We need the fixed core of a rotating flagpole ring. It slides over the end of poles of 19.05, 22.2 or 25.4 mm and is held by one radial M5 set screw, 8 or 12 mm long, pressing with about 1,000 N.

Take as datum the plane on which a swivelling plate rests. The plate is 2.5 mm thick with a 30.9 mm hole and a 37.5 mm rim, and must turn freely with 0.5 mm of end play. Above it a retaining ring, 6.5 mm high, 38 mm across and bored 28.45 mm before coating, is pressed on against a stop. It must hold 200 N by the press alone. The plate pulls 50 N sideways.

A hook swings under the plate, so keep the screw at least 12 mm below the datum. The whole may take 35 mm of pole. Keep it below 45 g. It lives outdoors, with a satin metal look and no paint. Quantity: 60,000 a year.

The bore is 26 mm, which leaves the largest pole 0.6 mm of play. At 36 g in aluminium the sleeve meets the mass limit; steel would weigh about 105 g. I turn it from 6061-T6 tube, tumble it and clear anodise it, which gives the satin face without paint.

The body is 38 mm across, so the M5 thread gets a 6 mm wall, or 7.5 turns. It extends 20 mm below the datum, with the screw's axis 15 mm down and its edge 12.5 mm.

Above the shoulder, a 30.5 mm journal gives the plate 0.4 mm of play. It is 3 mm high: the plate plus its end play. Its end is the stop for the retaining ring.

The neck is 28.5 mm across, 0.05 mm over the ring's bore, with a 1.25 mm wall. It rises 7 mm, so a 0.5 mm lead-in chamfer stands just clear of the seated ring. The overall height is 30 mm.

CAD program (FreeCAD, mm):

```python
"""Sleeve, standing on z = 0; the datum, on which the plate rests, is the shoulder at z = BODY_H."""

import FreeCAD as App
import Part
from FreeCAD import Vector

BORE_D = 26  # takes poles of 3/4 to 1 inch
RING_D = 38
BODY_H = 20
SLEEVE_H = 30
NECK_D = 28.5
JOURNAL_D = 30.5  # carries the lug plate, and its end stops the collar
CHAMFER = 0.5
SMALL_CHAMFER = 0.25
PLATE_T = 2.5
END_PLAY = 0.5
COLLAR_Z = BODY_H + PLATE_T + END_PLAY
SCREW_D = 5
SCREW_Z = 5  # the screw's axis, 15 mm below the datum

section = [
    (BORE_D / 2 + SMALL_CHAMFER, 0),
    (RING_D / 2 - CHAMFER, 0),
    (RING_D / 2, CHAMFER),
    (RING_D / 2, BODY_H - CHAMFER),
    (RING_D / 2 - CHAMFER, BODY_H),
    (JOURNAL_D / 2, BODY_H),
    (JOURNAL_D / 2, COLLAR_Z),
    (NECK_D / 2, COLLAR_Z),
    (NECK_D / 2, SLEEVE_H - CHAMFER),
    (NECK_D / 2 - CHAMFER, SLEEVE_H),
    (BORE_D / 2 + SMALL_CHAMFER, SLEEVE_H),
    (BORE_D / 2, SLEEVE_H - SMALL_CHAMFER),
    (BORE_D / 2, SMALL_CHAMFER),
]
points = [Vector(x, 0, z) for x, z in section]
profile = Part.Face(Part.makePolygon(points + [points[0]]))
sleeve = profile.revolve(Vector(0, 0, 0), Vector(0, 0, 1), 360)

# tapped M5
screw_hole = Part.makeCylinder(SCREW_D / 2, RING_D, Vector(0, 0, SCREW_Z), Vector(1, 0, 0))

result = sleeve.cut(screw_hole)
Part.show(result)
```
